A 70 kg battery stands on top of a stacker's counterweight and needs a base to be screwed to. The counterweight is a stack of identical plain slabs, 377 mm fore and aft by 770 mm across, held by four M20 rods with 30 mm nuts on top. Measured from the slab's centre, x to the rear, the rods stand at x −148.5 and +146.5, y ±345. The battery's feet are 4 mm thick, with 9 mm holes at x 6.5 and 106.5, y −338 and +198; it comes with M8 × 12 screws. The body leaves 790 mm across and 8 mm behind the slabs. An emergency stop gives 1.8 m/s². Ballast is welcome here. 150 a year.

The slabs must stay plain and alike, so the battery's threads need a plate of their own. The rods already end here, and their nuts can clamp that plate without any further fixings.

I use S235, laser-cut, 10 mm thick. An M8 × 12 screw passes the 4 mm foot and finds 8 mm of thread, one diameter. That is ample, because an emergency stop puts only 70 × 1.8 = 126 N on four screws.

The outline repeats the slab's, 377 × 770 mm with 15 mm corners. The plate is supported everywhere and adds about 23 kg of ballast. Four 22 mm holes pass the rods with 2 mm to spare for the stack's tolerances. The four M8 threads sit where the battery's feet need them, off centre across the truck.

The part in build123d (millimetres):

```python
"""Battery tray. The slab's centre is at x = 748.5, y = 0, and its top face at z = 0; x points to the rear."""

import math
from build123d import *

def sin(a):
    return math.sin(math.radians(a))


def cos(a):
    return math.cos(math.radians(a))


def grid(xs, ys):
    return [(x, y) for x in xs for y in ys]


def both(v):
    return (-v, v)


CLEAR = {3: 3.4, 4: 4.5, 5: 5.5, 6: 6.6, 8: 9, 10: 11, 12: 13.5, 16: 17.5, 20: 22}
SLAB = (560, 937, 385)
SLAB_BOLTS = grid((600, 895), both(345))
TRAY_T = 10
BATTERY_AT = (805, -70)
BATTERY_SCREWS = grid(both(50), both(268))


def moved(points, at, angle=0):
    return [(at[0] + x * cos(angle) - y * sin(angle), at[1] + x * sin(angle) + y * cos(angle)) for x, y in points]


def field(x0, x1, y0, y1, r=0, mode=Mode.ADD):
    with Locations(((x0 + x1) / 2, (y0 + y1) / 2)):
        RectangleRounded(x1 - x0, y1 - y0, r, mode=mode) if r else Rectangle(x1 - x0, y1 - y0, mode=mode)


def holes(d, points):
    with Locations(*points):
        Circle(d / 2, mode=Mode.SUBTRACT)


with BuildPart() as tray:
    with BuildSketch():
        field(SLAB[0], SLAB[1], *both(SLAB[2]), 15)
        holes(CLEAR[20], SLAB_BOLTS)
        holes(8, moved(BATTERY_SCREWS, BATTERY_AT))
    extrude(amount=TRAY_T)

result = tray.part
```
